Under the belly of a toy quadcopter, this cover holds the battery pack and must not open without a tool. Measured from the middle of the craft and the belly's underside, 16 mm above the floor, the pack is 31.5 x 20 x 6 mm, at worst 33 x 20.5 x 6.2 mm, lies against the belly with its centre 10.5 mm forward, and rests on foam that needs 1 mm; its two 1.2 mm leads leave at the rear, 6 mm to the left and 3 mm down. The belly is 0.9 mm thick and has two slots, 3.3 mm wide, 7 mm to each side and from 25.6 to 28.1 mm forward, and a post with a 1.1 mm pilot hole 10.9 mm to the rear. The pack weighs 6.5 g, and 300,000 covers are made a year.

One screw is enough to keep children out if the other end is hooked, so the cover has two hooks at the front and a screw lug at the back.

It is a moulded ABS tub, 36.5 x 23.4 mm and 8.1 mm deep, with 0.9 mm walls and 1° of draft. Inside it measures 34.7 x 21.6 mm at the rim, which takes the largest pack's length and width. It is 7.2 mm deep inside, so a 6.2 mm pack leaves the foam the 1 mm that it needs; a tub 0.2 mm shallower would leave it only 0.8 mm. The tub's floor stays 7.9 mm above the ground.

The hooks are 3 mm wide and their toes reach 1.3 mm forward, outside the tub's wall. The tool's lower half can therefore rise under them, and no slide is needed. The cover goes in 1.35 mm to the rear and slides forward, and the toes then overlap the belly by 1.2 mm.

The lug is 1 mm thick with a 1.6 mm hole. A notch 3 mm wide in the rear wall lets the leads out.

CAD program (CadQuery, mm):

```python
"""Battery cover. The origin is on the floor under the middle of the craft, with z up, -y forward and +x to the left; the belly's underside is at z = BELLY."""

from math import radians, tan
import cadquery as cq

WALL = 0.9
BELLY = 16
LEAD_D = 1.2
BAY_Y, BAY_W, BAY_BOTTOM, BAY_CORNER_R, BAY_EDGE_R = (-28, 8.5), 23.4, 7.9, 3, 1.3
HOOK_X, HOOK_W, HOOK_TOE = 7, 3, 1.3
COVER_SCREW_Y, LUG_W, LUG_T = 10.9, 4.4, 1
OUTLET_X, OUTLET_W = 6, 3  # notch for the cell's leads
CLEAR_D = 1.6
CELL_T = 6
CELL_Z = BELLY - CELL_T / 2


def block(x, y, z0, z1, long, wide, draft):
    """A rectangular rib or pocket, long x wide at z0, that narrows toward z1 by its draft."""
    less = 2 * abs(z1 - z0) * tan(radians(draft))
    return (
        cq.Workplane("XY", origin=(x, y, z0))
        .rect(long, wide)
        .workplane(offset=z1 - z0)
        .rect(long - less, wide - less)
        .loft(ruled=True)
    )


def bay_outline(inset):
    """The rounded outline of the bay, so far inside its outer edge."""
    return (
        cq.Sketch()
        .rect(BAY_W - 2 * inset, BAY_Y[1] - BAY_Y[0] - 2 * inset)
        .vertices()
        .fillet(BAY_CORNER_R - inset)
    )


def bay_body(inset):
    """The battery cover, solid, so far inside its outer face."""
    depth = BELLY - BAY_BOTTOM - inset
    floor = bay_outline(inset + depth * tan(radians(1)))
    return (
        cq.Workplane("XY", origin=(0, sum(BAY_Y) / 2, BELLY))
        .placeSketch(bay_outline(inset), floor.moved(cq.Location(cq.Vector(0, 0, -depth))))
        .loft(ruled=True)
        .faces("<Z")
        .edges()
        .fillet(BAY_EDGE_R - inset)
    )


def cover_outlet():
    return block(OUTLET_X, BAY_Y[1], CELL_Z - LEAD_D / 2 - 0.2, BELLY + 1, OUTLET_W, 3, -3)


# lug for the screw
lug = (
    cq.Workplane("XY", origin=(0, COVER_SCREW_Y, BELLY))
    .center(0, -LUG_W / 2)
    .slot2D(2 * LUG_W, LUG_W, 90)
    .center(0, LUG_W / 2)
    .circle(CLEAR_D / 2)
    .extrude(-LUG_T)
)

cover = bay_body(0).union(lug).cut(bay_body(WALL)).cut(cover_outlet())

for side in (-1, 1):
    hook = (
        cq.Workplane("YZ", origin=(side * HOOK_X, BAY_Y[0], BELLY))
        .polyline([
            (0, 0),
            (WALL, 0),
            (WALL, 2 * WALL + 0.1),
            (-HOOK_TOE, 2 * WALL + 0.1),
            (-HOOK_TOE, WALL + 0.25),
            (0, WALL),
        ])
        .close()
        .extrude(HOOK_W / 2, both=True)
    )
    cover = cover.union(hook)

result = cover
```
